One disc has to serve as the centre of a toy robot's large wheels and, with a soft tyre, as its small tail wheels. Each robot uses four, so we need 800,000 a year.

The tyre is a rubber ring of 3 mm cord, 32 mm inside, and must stay on when it is pushed sideways. The disc is 5.5 mm thick, the kit's standard. Measured from its centre:
- one hole at the centre, for an axle end or a pin;
- four holes at radius 12.0, 90 degrees apart, for the spokes' pins;
- three at radius 6.1, 120 degrees apart, for 4.015 mm pins that pass right through. One is in line with one of the four.

Pins at the centre and at radius 12 end in barbs that reach 0.35 mm beyond a 3.25 shank. The barb's back stands 0.30 beyond the disc's middle plane, and pins may enter from either face. They must come out again by hand. A wheel carries 10 N and 8 mN m.

At 800,000 a year this must drop out of a plain two-part mould, although it needs lips on both faces to keep the tyre. Continuous lips would need slides. Instead there are three lugs on each face, each 35 degrees long and staggered by 60, and the parting steps up and down between them. They stand 1.0 mm above the 32.2 mm rim and leave 3.3 mm for the 3 mm cord.

ABS is stiff and keeps its size. The disc isn't solid: a 1.3 mm web joins rim, hub ring and bosses, at mid thickness outside the hub ring and 0.5 mm below the dished face inside it, with four gussets on each face. That avoids sink marks round the holes.

All holes are 4.0 mm. The centre hole and the outer four have a ring at mid thickness, 3.3 mm across and 0.5 long, for the barbs to catch behind. It is ramped at 45 degrees both ways and symmetrical, so that pins enter from either face and a pull frees them. The three inner holes are plain, since their pins catch in the next piece.

The model, in CadQuery:

```python
"""Disc. The ribbed face is z = 0, the dished face z = THICK; three lugs on each keep the tyre."""

import math
import cadquery as cq

DRAFT = 0.6
HOLE = 4.0
BOSS = 5.9
CATCH = 0.35
WAIST, WAIST_LAND = HOLE - 2 * CATCH, 0.5  # the ring in a hole that a barb snaps behind
THICK = 5.5  # the kit's standard
QUARTERS, THIRDS = (0, 90, 180, 270), (0, 120, 240)  # outer holes; inner holes
DISC_R, DISC_OUTER_R, DISC_INNER_R = 16.1, 12.0, 6.1  # the last two: circles of holes
DISC_RING, DISC_RIM_R, DISC_WEB = (8.0, 9.1), 15.0, 1.3
LUG_R, LUG_THICK, LUG_ANGLE = 17.1, 1.1, 35


def around(r, angle):
    """x and y in a sketch, at a distance r and an angle from the x axis."""
    return r * math.cos(math.radians(angle)), r * math.sin(math.radians(angle))


def spun(part, angle):
    """The part turned about z."""
    return part.rotate((0, 0, 0), (0, 0, 1), angle)


def placed(part, points):
    """A copy of the part at each point."""
    return cq.Workplane("XY").pushPoints(points).eachpoint(lambda loc: part.val().moved(loc))


def softened(face, r, depth):
    """A drafted pocket with its corners rounded, so that the mould has no knife edges."""
    inner = face.outerWire().offset2D(-r)[0]
    mouth = inner.offset2D(r)[0]
    floor = inner.offset2D(r - taper(depth))[0].translate(cq.Vector(0, 0, depth))
    return cq.Workplane(obj=cq.Solid.makeLoft([mouth, floor], True))


def turned(*points, start=0, sweep=360):
    """The profile (r, z) revolved about z."""
    return spun(cq.Workplane("XZ").polyline(points).close().revolve(sweep, (0, 0, 0), (0, 1, 0)), start)


def bore(d, mouth, end, lead=0.15, through=False):
    """A hole along z, with a lead-in at its mouth (and at its end, if it goes through)."""
    step = math.copysign(lead, end - mouth)
    far = [(d / 2, end - step), (d / 2 + lead, end)] if through else [(d / 2, end)]
    return turned((0, mouth), (d / 2 + lead, mouth), (d / 2, mouth + step), *far, (0, end))


def waisted(length, middle):
    """A hole along z with a ring in it, ramped at 45 degrees both ways, so that a pull frees the pin."""
    r, ring, land = HOLE / 2, WAIST / 2, WAIST_LAND / 2
    return turned((0, 0), (r + 0.1, 0), (r, 0.1), (r, middle - land - CATCH), (ring, middle - land), (ring, middle + land), (r, middle + land + CATCH), (r, length - 0.1), (r + 0.1, length), (0, length))


def taper(length, angle=DRAFT):
    return abs(length) * math.tan(math.radians(angle))


mid, lean, ring_in, ring_out = THICK / 2, taper(THICK / 2), *DISC_RING
low, high = mid - DISC_WEB / 2, mid + DISC_WEB / 2
holes = [(0, 0), *(around(DISC_INNER_R, a) for a in THIRDS), *(around(DISC_OUTER_R, a) for a in QUARTERS)]

disc = turned((0, 0), (ring_out, 0), (ring_out + 0.1, low), (DISC_RIM_R - 0.5, low), (DISC_RIM_R, 0), (DISC_R - lean, 0), (DISC_R, mid), (DISC_R - lean, THICK),
              (DISC_RIM_R, THICK), (DISC_OUTER_R + 0.4, high), (ring_out + 1.2, high), (ring_out, THICK), (ring_in + 0.1, THICK), (ring_in - 0.2, THICK - 0.5), (0, THICK - 0.5))

for face, way, turn in ((THICK, -1, 0), (0, 1, 60)):
    lug = turned((DISC_RIM_R + 0.3, mid), (DISC_R, mid), (DISC_R + 0.15, mid - way * 0.75), (LUG_R, face + way * LUG_THICK), (LUG_R, face), (DISC_RIM_R + 0.3, face), start=turn - LUG_ANGLE / 2, sweep=LUG_ANGLE)
    gusset = (
        cq.Workplane("XZ")
        .polyline([(ring_out + 1.5, mid), (DISC_RIM_R + 0.3, mid), (DISC_RIM_R + 0.3, face + way * 0.1), (ring_out + 1.5, mid - way * DISC_WEB / 2)])
        .close()
        .extrude(0.5, both=True)
    )
    for angle in THIRDS:
        disc = disc.union(spun(lug, angle))
    for angle in QUARTERS:
        disc = disc.union(spun(gusset, angle + 45))

for d, points in ((BOSS, holes[4:]), (BOSS - 0.1, holes[:4])):
    boss = turned((0, 0), (d / 2 - lean, 0), (d / 2, mid), (d / 2 - lean, THICK), (0, THICK))
    disc = disc.union(placed(boss, points))

pockets = cq.Sketch().circle(ring_in)
for angle in THIRDS:
    pockets = pockets.push([around(DISC_INNER_R / 2, angle)]).slot(DISC_INNER_R, 3, angle, mode="s").reset()
pockets = pockets.push(holes[:4]).circle(BOSS / 2, mode="s").reset().rect(1, 2 * ring_out, mode="s").reset()
wide = [f for f in pockets.faces().vals() if f.Area() > 5]
for face in wide:
    disc = disc.cut(softened(face, 0.5, THICK - 0.5 - DISC_WEB))

disc = disc.cut(placed(bore(HOLE, THICK, 0, 0.1, through=True), holes[1:4]))
disc = disc.cut(placed(waisted(THICK, mid), [holes[0], *holes[4:]]))

result = disc
```
